A ball nut has to push a vertical carriage, and this bracket joins them. Use the screw axis as datum, at the bracket's mid-height.

The nut's body is 24 mm in diameter and hangs down through the bracket. Its flange, 8 mm thick, rests on top and has two M4 clearance holes at 16 mm either side of the axis. The carriage's flat face stands 16 mm behind the axis. M4 screws come through it at 16 mm either side, and 4 mm dowels stand 5 mm out of it at 24 mm either side, all at mid-height.

The drive can push or pull with 300 N. Free room is 25 mm in front of the axis, 37 mm to each side and 7 mm above and below mid-height, where the heads of the carriage's other screws begin on its face. It runs in a covered housing with some grease about. We make 40 a year.

The nut's seat on top and the carriage face have to stay square to each other, so I make the bracket as one solid block of 6061, 56 x 32 x 13 mm, milled from plate.

The 24.1 mm bore takes the nut's body with 0.1 mm of play and has a lead-in. About 4 mm of wall remains in front and behind. The nut's screws use M4 threads through the full thickness.

At the back, two M4 threads 8 mm deep pull the block against the carriage, and two slip holes fit over the dowels. Those repeat the position after service. The 13 mm height leaves about 4.5 mm above and below each dowel hole.

A force of 300 N acts 16 mm from the joint, which makes 4.8 N m. Prying about an edge 6.5 mm from the screws, it loads each by about 370 N, well within an M4's clamping force.

The part in CadQuery (millimetres):

```python
"""Nut bracket. Joins the ball nut to the carriage.

The origin lies on the screw's axis at the underside, 6.5 mm below mid-height; +y points back to the carriage.
"""

import math
import cadquery as cq

PITCH = {4: 0.7}
TAP_DRILL = {4: 3.3}
DRILL_POINT = 118
LEAD_IN = 0.5
REAM_STOCK, REAM_ROOM = 0.2, 0.5  # a reamed hole is drilled so much smaller and, if blind, so much deeper
SMALL_DOWEL = (4, 12, 5)
DOWEL_FIT = 0.02  # a hole is reamed so much under to grip a dowel, and so much over to slip on it

BLOCK_H = 13
Z_RAIL_V = 24
SCREW_W = 38
SCREW_NUT_D = 24
SCREW_NUT_V = 16
CARRIAGE_T = 9
NUT_BRACKET_T = 13

back = SCREW_W - BLOCK_H - CARRIAGE_T


def turned(profile, x):
    """Revolves a profile of (radius, depth) about an axis that runs forward from the back face."""
    return (
        cq.Workplane("XY", origin=(x, back, NUT_BRACKET_T / 2))
        .polyline([(radius, -depth) for radius, depth in profile])
        .close()
        .revolve(360, (0, 0, 0), (0, 1, 0))
    )


def drilled(d, deep):
    """The end of a blind hole, with the drill's point."""
    tip = d / 2 / math.tan(math.radians(DRILL_POINT / 2))
    return [(d / 2, deep), (0, deep + tip)]


def tapped(size, x, deep):
    """A blind thread, drilled three pitches deeper."""
    drill = TAP_DRILL[size]
    profile = [(0, 0), (size / 2, 0), (size / 2, deep), (drill / 2, deep)]
    return turned(profile + drilled(drill, deep + 3 * PITCH[size]), x)


def slipping(dowel, x):
    """A blind hole with a lead-in that slips over the end of a dowel."""
    size, _, proud = dowel
    d, deep = size + DOWEL_FIT, proud + 1
    drill = round(d - REAM_STOCK, 1)
    profile = [(0, 0), (d / 2 + LEAD_IN, 0), (d / 2, LEAD_IN), (d / 2, deep), (drill / 2, deep)]
    return turned(profile + drilled(drill, deep + REAM_ROOM), x)


bore = SCREW_NUT_D + 0.1
bracket = (
    cq.Workplane("XY")
    .box(2 * Z_RAIL_V + 8, 2 * back, NUT_BRACKET_T, centered=(True, True, False))
    .edges("|Z")
    .fillet(1.5)
    .faces(">Z")
    .workplane(origin=(0, 0, NUT_BRACKET_T))
    .cskHole(bore, bore + 2 * LEAD_IN, 90)
    .faces(">Z")
    .workplane(origin=(0, 0, NUT_BRACKET_T))
    .pushPoints([(-SCREW_NUT_V, 0), (SCREW_NUT_V, 0)])
    .hole(4)
)
for side in (-1, 1):
    bracket = bracket.cut(tapped(4, side * SCREW_NUT_V, 8))
    bracket = bracket.cut(slipping(SMALL_DOWEL, side * Z_RAIL_V))

result = bracket
```
